This is the floor of a rescue quadcopter's hub. The arms and electronics stand on it and the batteries and camera hang from it. Datum: hub centre, x forward, y left.

- Four arms at 45° to x. Each has two supports, with M3 screws 56 and 106 mm out and 16 mm either side of the arm's axis, and an M3 stop stud on that axis at 47.25 mm.
- Eight M3 rim posts: (105, ±22), repeated every 90°.
- Lower tiers: M3 at (±62, ±62), about 2.5 kg at 3 g.
- Power board, 88 mm across flats, with live solder joints underneath: M3 at (±22.5, ±22.5), 6 mm above the plate.
- Grommets for 14 mm holes at (55, 7) and (-55, -7).
- Front and rear panels stand 118 mm from the centre.
- An arm support presses down with up to 270 N.
- Rain and salt spray get in and must run out.
- 50 a year.

Live joints hang less than 6 mm above a plate that gets wet with salt water, so I want a material that neither conducts nor corrodes. Phenolic laminate does neither and weighs about half as much as aluminium. At 50 a year it is routed from 2.5 mm sheet, with no tooling to pay for.

The outline is an octagon, 226 mm across flats. One flat faces each arm and one each panel, so the outermost arm screws sit 7 mm from the edge and the rim posts 8 mm. The panels keep 5 mm of room. All M3 holes are 3.4 mm, which allows for small errors among the many parts that meet here.

Four slots, 34 x 9 mm, drain the hub. They lie 76 mm out at the front, rear and sides, because the arms take up the diagonals. Their inner edges are about 27 mm outside the board, so water leaves well away from it.

CAD program (build123d, mm):

```python
"""Bottom plate."""

import math
from functools import cache
from build123d import *

CLEAR = {2: 2.2, 2.5: 2.7, 3: 3.4}
BOOM_FROM = 50
ROOT_X = (56, 106)
ROOT_BOLT = 16
HUB_AF = 226
HUB_T = 2.5
RIM_BOLT = (105, 22)
CABLE_WAY = (55, 7)
GROMMET_HOLE = 14
PDB_HOLE = 22.5
DRAIN_R = 76
POST = 62
POST_AF = 5.5
SIDES = (1, -1)


def polar(r, degrees):
    return (r * math.cos(math.radians(degrees)), r * math.sin(math.radians(degrees)))


def square(x, y):
    return [(x, y), (-x, y), (-x, -y), (x, -y)]


def turned(points, degrees):
    c, s = polar(1, degrees)
    return [(x * c - y * s, x * s + y * c) for x, y in points]


def quartered(points, start=0):
    return [p for k in range(4) for p in turned(points, start + 90 * k)]


def pierce(points, d):
    """Cuts round holes into the sketch that is being built."""
    with Locations(*points):
        Circle(d / 2, mode=Mode.SUBTRACT)


ROOT_BOLTS = quartered([(x, s * ROOT_BOLT) for x in ROOT_X for s in SIDES], 45)
RIM_PAIR = [(RIM_BOLT[0], s * RIM_BOLT[1]) for s in SIDES]
RIM_POSTS = quartered(RIM_PAIR)
CABLE_WAYS = [CABLE_WAY, *turned([CABLE_WAY], 180)]
BOOM_STOP = BOOM_FROM - POST_AF / 2


def hub_outline():
    with BuildSketch() as sketch:
        RegularPolygon(HUB_AF / 2, 8, major_radius=False, rotation=22.5)
        fillet(sketch.vertices(), 8)
        pierce(ROOT_BOLTS + RIM_POSTS, CLEAR[3])
        pierce(CABLE_WAYS, GROMMET_HOLE)
    return sketch.sketch


@cache
def make_bottom_plate():
    with BuildPart() as part:
        with BuildSketch():
            add(hub_outline())
            pierce(square(POST, POST) + square(PDB_HOLE, PDB_HOLE) + quartered([(BOOM_STOP, 0)], 45), CLEAR[3])
            with PolarLocations(DRAIN_R, 4):  # drains, well away from the board
                SlotOverall(34, 9, rotation=90, mode=Mode.SUBTRACT)
        extrude(amount=HUB_T)
    return part.part


result = make_bottom_plate()
```
